- Safety catch on the back of a water gun's trigger, worked by the thumb: swung out, it blocks the trigger against the grip.
- Datum: hinge axis; x along the trigger toward its pivot, y back toward the grip.
- Hinge: 3 mm spring pin, 22 mm long, gripped by the trigger.
- Trigger: 15.6 mm wide between the catch's sides; back face at y 3.5; its stop allows 65° of swing from folded.
- Detent: a nub on each side of the trigger, 2.4 mm across, 0.75 mm high, at (2.5, -3.9).
- Grip: a flat face 51.6 mm from the hinge, its normal 59° from x. Block before the hinge closes 4.3 mm.
- Folded, its free end, 7 mm behind the hinge, meets the grip at full stroke with 400 N.
- Push along it: 260 N at most.
- One side slide at most in the mould. 50,000 a year, easy to see.

When set, the catch is a strut. At 50 mm long it leaves about 2 mm to the grip, about half of what is allowed. At 65° it stands 6° past square to the grip's face, so a squeeze drives it harder onto its stop and can't fold it.

Red acetal suits the detent: it springs without tiring and slides well on the trigger. The sides stand 8.15 mm from the middle, so each has to spread 0.4 mm to ride over its nub. Two notches in each side hold the catch folded and set.

A plate joins the sides along the back but stops at the hinge, which leaves the ears free to spring. The last 22 mm is a thicker thumb piece, 1 mm proud of the rest, and it is this that lands on the grip at full stroke. The hinge hole is 3.6 mm, so that the catch turns freely. The spring pin is 3.3 to 3.5 mm across when free, and its ends, which the trigger doesn't squeeze, open toward that size and could bind in a 3.3 mm hole. The play, at most 0.3 mm each way, is small beside the 2 mm gap to the grip. One slide cores the room between the sides.

CAD program (OpenSCAD, mm):

```openscad
// Latch.

$fn = 96;

HALF = 18.5;
RIB_DRAFT = 0.6;
LATCH_LONG = 50;
LATCH_EAR = 6;
LATCH_PLATE = 3.5;
LATCH_SIDE = 3;
LATCH_SWING = 65;
LATCH_PIN = 3;
LATCH_HALF = 11;
CHEEK = 7.8;
EAR_PLAY = 0.6;  // the spring pin's ends open to as much as 3.5

// detent: a nub on each cheek drops into one notch of the ear when folded, and another when set
NUB = 2.4;
NUB_HIGH = 0.75;
NUB_RADIUS = 4.6;
NUB_AT = [
    NUB_RADIUS * sin(LATCH_SWING / 2),
    -NUB_RADIUS * cos(LATCH_SWING / 2)
];

SIDE_DRAFT = 1;
EDGE = 0.8;  // rounding of the outer edges
EPS = 0.002;

// An arc is [centre, radius, first heading, last heading]; its radius is negative where it turns right.
function arc_at(p, q, s, radius) =
    let (
        u = (q - p) / norm(q - p),
        v = s - q,
        heading = atan2(u.y, u.x),
        turn = atan2(u.x * v.y - u.y * v.x, u * v),
        r = sign(turn) * radius
    )
    [q - u * r * tan(turn / 2) + [-u.y, u.x] * r, r, heading, heading + turn];

// The arcs at the inner corners of an open path of [x, y, radius].
function rounded(corners) = [
    for (i = [1 : len(corners) - 2])
        arc_at(
            [corners[i - 1].x, corners[i - 1].y],
            [corners[i].x, corners[i].y],
            [corners[i + 1].x, corners[i + 1].y],
            corners[i][2]
        )
];

// The outline through the arcs, moved inwards; sharp inner corners open into arcs.
function outline(arcs, inset) = [
    for (arc = arcs)
        let (steps = ceil(abs(arc[3] - arc[2]) * $fn / 360))
        for (i = [0 : steps])
            let (heading = arc[2] + (arc[3] - arc[2]) * i / steps)
            arc[0] + (arc[1] - inset) * [sin(heading), -cos(heading)]
];

// A solid through the outline at each layer of [z, inset], from the bottom up.
module layered(arcs, layers) {
    count = len(outline(arcs, layers[0][1]));
    last = len(layers) - 1;
    polyhedron(
        points = [
            for (layer = layers)
                for (p = outline(arcs, layer[1])) [p.x, p.y, layer[0]]
        ],
        faces = concat(
            [[for (i = [0 : count - 1]) i]],
            [
                for (k = [0 : last - 1])
                    for (i = [0 : count - 1])
                        let (
                            j = (i + 1) % count,
                            low = k * count,
                            high = low + count
                        )
                        for (triangle = [
                            [low + i, high + i, high + j],
                            [low + i, high + j, low + j]
                        ])
                            triangle
            ],
            [[for (i = [count - 1 : -1 : 0]) last * count + i]]
        ),
        convexity = 6
    );
}

// A drafted hollow along y, from its floor to its mouth.
module channel(x0, x1, floor_y, mouth, half) {
    deep = floor_y - mouth;
    inset = deep * tan(RIB_DRAFT);
    translate([(x0 + x1) / 2, mouth, 0])
        rotate([-90, 0, 0])
            linear_extrude(
                height = deep,
                scale = [1 - 2 * inset / (x1 - x0), 1 - inset / half]
            )
                square([x1 - x0, 2 * half], center = true);
}

// The room between the latch's sides, with the detent's notches; behind the pin it runs right through.
module latch_hollow() {
    foot = NUB / 2 + 0.05;
    top = NUB / 2 - NUB_HIGH - 0.05;
    crest = CHEEK + NUB_HIGH + 0.1;
    notch = [
        [foot, CHEEK], [top, crest], [-top, crest], [-foot, CHEEK],
        [-foot, -CHEEK], [-top, -crest], [top, -crest], [foot, -CHEEK]
    ];
    difference() {
        union() {
            channel(-LATCH_EAR - 2, LATCH_LONG + 2, LATCH_EAR + 2, -LATCH_EAR - 2, CHEEK + 0.35);
            for (x = [NUB_AT.x, -NUB_AT.x])
                translate([x, NUB_AT.y + NUB / 2, 0])
                    rotate([90, 0, 0])
                        linear_extrude(height = LATCH_EAR)
                            polygon(notch);
        }
        // plate
        translate([0, LATCH_PLATE, -HALF])
            cube([2 * LATCH_LONG, 10, 2 * HALF]);
    }
}

module latch() {
    pad = LATCH_EAR + 1;
    thumb = LATCH_LONG - 22;

    // the ear runs into the lower edge through a hollow arc
    blend = 2;
    blend_y = 1 - LATCH_SIDE - blend;
    blend_at = [sqrt(pow(LATCH_EAR + blend, 2) - pow(blend_y, 2)), blend_y];
    meet = 450 + atan2(blend_at.y, blend_at.x);

    side = concat(
        [
            [[0, 0], LATCH_EAR, 180, meet - 360 / $fn],
            [blend_at, -blend, meet, 360]
        ],
        rounded([
            [0, 1 - LATCH_SIDE, 0],
            [thumb - 2, 1 - LATCH_SIDE, 0],
            [thumb, -LATCH_SIDE, 2],
            [LATCH_LONG, -LATCH_SIDE, 3],
            [LATCH_LONG, pad, 2],
            [thumb, pad, 2],
            [thumb - 2, LATCH_EAR, 0],
            [0, LATCH_EAR, 0]
        ])
    );

    // drafted from the middle out, then rounded over the edge
    steps = 8;
    edge_z = LATCH_HALF - EDGE;
    edge_inset = edge_z * tan(SIDE_DRAFT) + EDGE / cos(SIDE_DRAFT);
    upper = [
        for (i = [0 : steps])
            let (a = SIDE_DRAFT + (90 - SIDE_DRAFT) * i / steps)
            [edge_z + EDGE * sin(a), edge_inset - EDGE * cos(a)]
    ];
    lower = [for (i = [steps : -1 : 0]) [-upper[i][0], upper[i][1]]];

    difference() {
        layered(side, concat(lower, [[0, EPS]], upper));
        latch_hollow();
        // pin hole
        cylinder(h = 2 * HALF, d = LATCH_PIN + EAR_PLAY, center = true);
    }
}

latch();
```
